The upper shelf of a cleanroom cart for wafer boxes overhangs forward from two back posts. At the handle end, this part carries the shelf's rods and ties the post to the front of the frame.

- Datum: the axis of the upright 25 mm back post, at shelf height.
- The front neighbour is another upright 25 mm tube, its axis 381 mm forward. The shelf rises 5 degrees towards it.
- Seven 6.35 mm deck rods enter 6 mm from inboard. The first lies 25.4 mm from the datum along the slope, the others follow every 50.8 mm. Their ends are sealed last, after both end joints.
- A lean on the middle of the handle presses the front end down with up to 172 N. The loaded shelf adds 15.5 Nm at the post.
- Wiped with isopropanol and water; charge must pass from the rods to the post.
- Yearly need: 300.

The two uprights face each other across a straight line, so a sawn tube does the job without a bend. The post end is the hard spot, because the overhang's bending is greatest there.

I use 25 x 1.5 mm tube in 304 stainless, with a section modulus of 614 mm³. If this tube takes all of it, the stress at the post is (172 x 381 + 15,500) / 614 = 132 MPa, and welded 304 stands 205 MPa. A 20 x 1.5 mm tube has 375 mm³ and would see 216 MPa.

Both ends are coped to a 25 mm round. The copes are turned 5 degrees from square, so they sit on upright tubes while the shelf slopes.

The seven 6.6 mm holes go through the inboard wall only. They set the rods' pitch, and their 0.25 mm of play lets the tube breathe while its ends are welded. Electropolished 304 needs no coating, so charge passes from the rods to the post.

The part in FreeCAD (millimetres):

```python
"""Left side tube."""

import FreeCAD as App
import Part
from FreeCAD import Vector
from math import cos, radians, sin

DEPTH = 406
TUBE = 25
WALL = 1.5
Y = (DEPTH - TUBE) / 2
EAR = 6  # a coped tube ends this far from the axis of the tube that it sits on
TILT = 5
DECK_PITCH = 50.8
DECK_RODS = 7
DECK_HOLE = 6.6
R = TUBE / 2
SIN, COS = (f(radians(TILT)) for f in (sin, cos))
SIDE_LENGTH = 2 * Y / COS
DECK_Y = [-(i + 0.5) * DECK_PITCH for i in range(DECK_RODS)]
LEFT = 1


def deck_holes(hand):
    return [
        Part.makeCylinder(DECK_HOLE / 2, 2 * WALL, Vector(hand * R, y, 0), Vector(-hand, 0, 0))
        for y in DECK_Y
    ]


def straight(base, direction, d, length, wall=0):
    """Sawn rod or tube, standing on a plane."""
    part = Part.makeCylinder(d / 2, length, base, direction)
    if wall:
        part = part.cut(Part.makeCylinder(d / 2 - wall, length, base, direction))
    return part


hand = LEFT

side = straight(Vector(0, -EAR, 0), Vector(0, -1, 0), TUBE, SIDE_LENGTH - 2 * EAR, WALL)

# copes, upright when the shelf tilts
upright = Vector(0, -SIN, COS)
copes = [
    Part.makeCylinder(R, 2 * TUBE, Vector(0, y, 0) - upright * TUBE, upright)
    for y in (0, -SIDE_LENGTH)
]

result = side.cut(copes + deck_holes(hand))
Part.show(result)
```
